This lever turns an actuator's output into the pull of a rod that works a prosthetic ankle. Measure from the actuator's axis, in the leg's middle plane.

Output: inward at 27 mm, a 60 mm flange with an 18 mm pilot 5 mm long, nine M5 threads on 46 mm and, midway between the lowest two, one 4 mm dowel; a 60 x 68 mm bearing ring round it must be nipped. Fixed housing: 94 mm across, with screw heads reaching 32.7 mm inward. Above and below the axis it runs on into the leg, 35 and 38 mm behind the axis.

Rod: its end's ball is 9 mm wide with a 6 mm bore, in an 18 mm eye. It sits in the middle plane, 58 mm behind the axis, and its 10 mm shank points down. Pull: 2.4 kN. At rest the arm hangs 9 degrees below level; from there it swings 27 degrees up and 12 down. Two rubber end pads, 20 x 11 x 16 mm, sit on the arm at the rod's radius, 17.5 mm inward, with their faces 27 mm above and 23 mm below its centreline.

We build two a year.

The rod pulls in the middle plane while the output is at the side, so the arm is twisted as well as bent. With a cheek from 33.5 to 48.5 mm inward, the twist is 2,400 x 0.041 = 98 N m. On a section of 26 x 15 mm that gives about 71 MPa of shear, well within 7075-T6. The cheek is milled from plate, with a 4 mm radius where the hub and the boss over the housing begin.

The boss keeps outside 49 mm radius and ends in a fork, so the 6 mm pin is held on both sides of the ball. The fork's gap is 9.1 mm at the ball and widens to 12 mm below it for the rod end's shank. The pin's hole is reamed through both cheeks before the fork is opened, which keeps them in line.

Both pads sit in pockets 2 mm deep. Blind holes from the flange side, nine of 8.5 mm and six of 7 mm, lighten the hub.

The model, in FreeCAD:

```python
"""Crank, drawn with its arm level. Origin on the actuator's axis in the leg's middle plane; x forward, y up, z outward."""

import math
import FreeCAD as App
import Part
from FreeCAD import Vector

CRANK_R = 58
LEAD_IN = 0.5
CUP_PCD = 30
ROLLER_FACE = -27
OUTPUT_D = 64
OUTPUT_PCD = 46
OUTPUT_PILOT = 18
CHEEK_IN = -33.5
CHEEK_OUT = -45.5
OUTPUT_SINK = 13
SWING_R, ROOT_R = 49, 4  # all that swings over the housing stays outside the first; the second blends hub and arm into the cheek
LEVER_HOLLOWS = (8.5, 14.5)  # diameter and depth of the holes that lighten the hub from the flange's side, between its screws; the depth is for a cheek that ends at CHEEK_OUT, and grows by the 3 mm that this one is thicker
PAD = (20, 11)
PAD_CORNER = 3.5
PAD_T = 16
PAD_SINK = 2
PAD_Z = -17.5
CRANK_OUT = CHEEK_IN - 15  # the outer face of the crank's cheek, 3 mm beyond CHEEK_OUT
CRANK_HOLLOWS = (54, 7)  # circle and diameter of a second row of lightening holes in the crank's hub, left out at its arm and its dowel
BOSS_HALF, BOSS_TIP, BOSS_R, FORK_OUT, FORK_ROOF = 13, 69, 11, 16, 9.5
BOSS_STEP, BOSS_HEEL = (9, -29.5), 6  # the lower pad's step: under the pin, and its medial end; the rounding that passes the housing below the axis
EYE_GAP, FORK_GAP, FORK_STEP = 9.1, 12, 6.5  # a fork fits the rod end's ball, and widens for its shank this far from the pin
PIN_D, PIN_L, PIN_SINK = 6, 30, 2  # ISO 7379 shoulder screw 6 x 30
DOWEL, DOWEL_PLAY = (4, 10), 0.07
IN, OUT = Vector(0, 0, -1), Vector(0, 0, 1)
CLEAR = {5: 5.5}


def turned(x, y, angle):
    a = math.radians(angle)
    return x * math.cos(a) - y * math.sin(a), x * math.sin(a) + y * math.cos(a)


def bolt_circle(d, count, z, start=0):
    return [Vector(*turned(d / 2, 0, start + 360 * k / count), z) for k in range(count)]


def tangent(radius, point, side):
    """Where a line from the point touches a circle about the origin."""
    return turned(radius, 0, math.degrees(math.atan2(point[1], point[0]) + side * math.acos(radius / math.hypot(*point))))


def bore(mouth, way, d, depth):
    return [Part.makeCylinder(d / 2, depth, mouth, way)]


def drill(mouth, way, d, depth):
    """A blind hole with the drill's tip below its depth."""
    return bore(mouth, way, d, depth) + [Part.makeCone(d / 2, 0, 0.3 * d, mouth + way * depth, way)]


def root_groove():
    root = CHEEK_IN + ROOT_R
    top = root + ROOT_R
    r1, r2 = OUTPUT_D / 2, SWING_R
    m = ROOT_R * math.sqrt(0.5)
    a, b = Vector(r1, 0, root), Vector(r1 + ROOT_R, 0, CHEEK_IN)
    c, d = Vector(r2 - ROOT_R, 0, CHEEK_IN), Vector(r2, 0, root)
    e, f = Vector(r2, 0, top), Vector(r1, 0, top)
    section = Part.Wire([
        Part.Arc(a, Vector(r1 + ROOT_R - m, 0, root - m), b).toShape(),
        Part.LineSegment(b, c).toShape(),
        Part.Arc(c, Vector(r2 - ROOT_R + m, 0, root - m), d).toShape(),
        Part.LineSegment(d, e).toShape(),
        Part.LineSegment(e, f).toShape(),
        Part.LineSegment(f, a).toShape(),
    ])
    return Part.Face(section).revolve(Vector(0, 0, 0), OUT, 360)


def pilot_bore(face):
    r = OUTPUT_PILOT / 2
    section = Part.makePolygon([Vector(x, 0, z) for x, z in (
        (0, face), (r + LEAD_IN, face), (r, face + LEAD_IN),
        (r, ROLLER_FACE - LEAD_IN), (r + LEAD_IN, ROLLER_FACE), (0, ROLLER_FACE), (0, face))])
    return Part.Face(section).revolve(Vector(0, 0, 0), OUT, 360)


def boss_block(z, height):
    """The arm's full length from the axis to its rounded tip."""
    block = Part.makeBox(BOSS_TIP, 2 * BOSS_HALF, height, Vector(-BOSS_TIP, -BOSS_HALF, z))
    corners = [e for e in block.Edges
               if abs(e.CenterOfMass.x + BOSS_TIP) < 0.01 and abs(abs(e.CenterOfMass.y) - BOSS_HALF) < 0.01]
    return block.makeFillet(BOSS_R, corners)


def crank_boss(z, height):
    boss = boss_block(z, height).cut(Part.makeCylinder(SWING_R, height + 2, Vector(0, 0, z - 1)))
    x = -math.sqrt(SWING_R**2 - BOSS_HALF**2)
    heel = [e for e in boss.Edges
            if abs(e.CenterOfMass.x - x) < 0.01 and abs(e.CenterOfMass.y + BOSS_HALF) < 0.01]
    return boss.makeFillet(BOSS_HEEL, heel)


def crank_cheek(z, height):
    root = -math.sqrt(SWING_R**2 - BOSS_HALF**2)
    x, y = tangent(OUTPUT_D / 2, (root, BOSS_HALF), -1)
    web = Part.Face(Part.makePolygon([
        Vector(x, y, z), Vector(root + 6, BOSS_HALF, z), Vector(root + 6, -BOSS_HALF, z),
        Vector(x, -y, z), Vector(x, y, z)])).extrude(Vector(0, 0, height))
    hub = Part.makeCylinder(OUTPUT_D / 2, height, Vector(0, 0, z))
    cheek = hub.fuse([boss_block(z, height), web]).removeSplitter()
    # the inside corners between web and arm
    hollows = [e for e in cheek.Edges
               if abs(e.CenterOfMass.x - root - 6) < 0.01 and abs(abs(e.CenterOfMass.y) - BOSS_HALF) < 0.01]
    return cheek.makeFillet(8, hollows)


def pad_pocket(y, play=0):
    """The seat of a pad, with its low side at y."""
    width, length = PAD[1] + play, PAD[0] + play
    pocket = Part.makeBox(width, PAD_T, length, Vector(-CRANK_R - width / 2, y, PAD_Z - length / 2))
    return pocket.makeFillet(PAD_CORNER + play / 2, [e for e in pocket.Edges if abs(e.Length - PAD_T) < 0.01])


# cheek, with its hub on the output flange and its arm over the housing
root = CHEEK_IN + ROOT_R
part = crank_cheek(CRANK_OUT, root - CRANK_OUT).cut(root_groove())
hub = Part.makeCylinder(OUTPUT_D / 2, ROLLER_FACE - root, Vector(0, 0, root))
part = part.fuse([crank_boss(root, FORK_OUT - root), hub]).removeSplitter()

cuts = [pilot_bore(CRANK_OUT)]

# output screws
for mouth in bolt_circle(OUTPUT_PCD, 9, CRANK_OUT, 90):
    cuts += bore(mouth, OUT, CLEAR[5], ROLLER_FACE - CRANK_OUT)
    cuts += bore(mouth, OUT, 10, OUTPUT_SINK + CHEEK_OUT - CRANK_OUT)

# dowel
for mouth in bolt_circle(OUTPUT_PCD, 1, CRANK_OUT, 270):
    cuts += bore(mouth, OUT, DOWEL[0] + DOWEL_PLAY, ROLLER_FACE - CRANK_OUT)

# lightening holes
hollow_depth = LEVER_HOLLOWS[1] + CHEEK_OUT - CRANK_OUT
for mouth in bolt_circle(CUP_PCD, 9, ROLLER_FACE, 110):
    cuts += drill(mouth, IN, LEVER_HOLLOWS[0], hollow_depth)

# fork
for gap, roof in ((FORK_GAP, -FORK_STEP), (EYE_GAP, FORK_ROOF)):
    cuts.append(Part.makeBox(2 * BOSS_HALF, 2 * BOSS_HALF, gap,
                             Vector(-CRANK_R - BOSS_HALF, roof - 2 * BOSS_HALF, -gap / 2)))

# the lower pad's step
cuts.append(Part.makeBox(2 * BOSS_HALF, BOSS_HALF, -BOSS_STEP[1],
                         Vector(-CRANK_R - BOSS_HALF, -BOSS_STEP[0] - BOSS_HALF, BOSS_STEP[1])))

# pads
cuts.append(pad_pocket(BOSS_HALF - PAD_SINK, 0.2))
cuts.append(pad_pocket(-(BOSS_STEP[0] - PAD_SINK) - PAD_T, 0.2))

# pin thread
mouth = Vector(-CRANK_R, 0, CRANK_OUT)
cuts += bore(mouth, OUT, 5, 30.5) + bore(mouth, OUT, 6, 20.5)

# crank pin, reamed after a smaller and deeper drill
mouth = Vector(-CRANK_R, 0, FORK_OUT)
pin_depth = PIN_SINK + PIN_L + 0.5
cuts += bore(mouth, IN, PIN_D, pin_depth) + bore(mouth, IN, 11, PIN_SINK)
cuts += drill(mouth, IN, PIN_D - 0.2, pin_depth + 1)

# outer lightening holes
for mouth in bolt_circle(CRANK_HOLLOWS[0], 9, ROLLER_FACE, 270)[1:]:
    if mouth.x > -OUTPUT_D / 3:
        cuts += drill(mouth, IN, CRANK_HOLLOWS[1], hollow_depth)

for tool in cuts:
    part = part.cut(tool)

result = part.removeSplitter()
Part.show(result)
```
